Design the plate that joins a positioner's lift guides to its head. From the plate's middle, four guide blocks sit at x = ±80, z = -63 and 87, each with M6 threads on a 35 mm square; the ball nut's bracket has M8 threads at x = ±38, z = 15 and 65. On the other face two 25 mm wide spacer bars at x = ±150.5 bring M10 screws at z = -110, 89 and 117 and an 8 mm dowel at z = 0. The plate runs between column edges 10 mm behind the guide blocks' face and a cover whose returns come to 24 mm ahead of it; the head hangs 1.6 kN on it with a forward moment of 880 N m, and ten are built a year.

Two machined faces have to be parallel here, since the guides sit on one and the head on the other. I start from 15 mm S235 plate, laser-cut to 326 x 264 mm, and face 1 mm off each side. The last set-up cuts the guide seat and all the holes, so their positions agree.

The finished 13 mm leaves 11 mm to the cover's returns and gives the M10 threads more than one diameter. Each side passes half the moment, 440 N m, from head screws to guide screws. Over the 213 mm between upper and lower screws that is 2.1 kN, on a 53 mm lever. An 80 mm strip of the plate bends at about 50 MPa.

The dowels are pressed in here and locate the spacers and head. An 80 x 90 mm window below the nut bracket saves weight between the lower guide blocks.

The part in CadQuery (millimetres):

```python
"""Saddle. It lies on its guide face, which is z = 0; the brief's z is y here."""

import cadquery as cq

SKIM = 1  # milled off each side of the plate
BREAK = 0.3  # on cut edges; plates and covers too large for the tumbler are dressed to it by hand
DOWEL_TIGHT = 7.98
CLEAR = {3: 3.4, 4: 4.5, 5: 5.5, 6: 6.6, 8: 9, 10: 11, 12: 13.5, 16: 17.5}
RAIL_X = 80
GUIDE_PITCH = 35
GUIDE_Z = (1200, 1350)
NUT_BRACKET_H = 80
NUT_BRACKET_Z = 1263
NUT_BRACKET_SCREWS = (76, 50)
CARRIAGE_W, CARRIAGE_H, CARRIAGE_Z = 326, 264, 1263
SADDLE_PLATE_T = 15 - 2 * SKIM
SPACER_W = 25
SPACER_X = (CARRIAGE_W - SPACER_W) / 2
HEAD_BOLT_Z, HEAD_DOWEL_Z = (-110, 89, 117), 0  # from the middle of the carriage
BOTH = (-1, 1)


def grid(across, along):
    return [(sx * across / 2, sy * along / 2) for sx in BOTH for sy in BOTH]


HEAD_BOLTS = [(s * SPACER_X, z) for s in BOTH for z in HEAD_BOLT_Z]
HEAD_DOWELS = [(s * SPACER_X, HEAD_DOWEL_Z) for s in BOTH]
GUIDE_SCREWS = [(s * RAIL_X + dx, z - CARRIAGE_Z + dz) for s in BOTH for z in GUIDE_Z for dx, dz in grid(GUIDE_PITCH, GUIDE_PITCH)]
BRACKET_BOLTS = [(x, NUT_BRACKET_Z + NUT_BRACKET_H / 2 - CARRIAGE_Z + z) for x, z in grid(*NUT_BRACKET_SCREWS)]

# lightening window
window = (
    cq.Workplane("XY")
    .center(0, -56)
    .rect(80, 90)
    .extrude(SADDLE_PLATE_T)
    .edges("|Z")
    .fillet(15)
)

saddle = (
    cq.Workplane("XY")
    .rect(CARRIAGE_W, CARRIAGE_H)
    .extrude(SADDLE_PLATE_T)
    .edges("|Z")
    .fillet(4)
    .cut(window)
    .faces("<Z or >Z")
    .edges()
    .chamfer(BREAK)
)

saddle = (
    saddle.faces(">Z")
    .workplane(origin=(0, 0, 0))
    .pushPoints(GUIDE_SCREWS)
    .hole(CLEAR[6])
    .pushPoints(BRACKET_BOLTS)
    .hole(CLEAR[8])
    .pushPoints(HEAD_BOLTS)
    .hole(10)
    .pushPoints(HEAD_DOWELS)
    .hole(DOWEL_TIGHT)
)

result = saddle
```
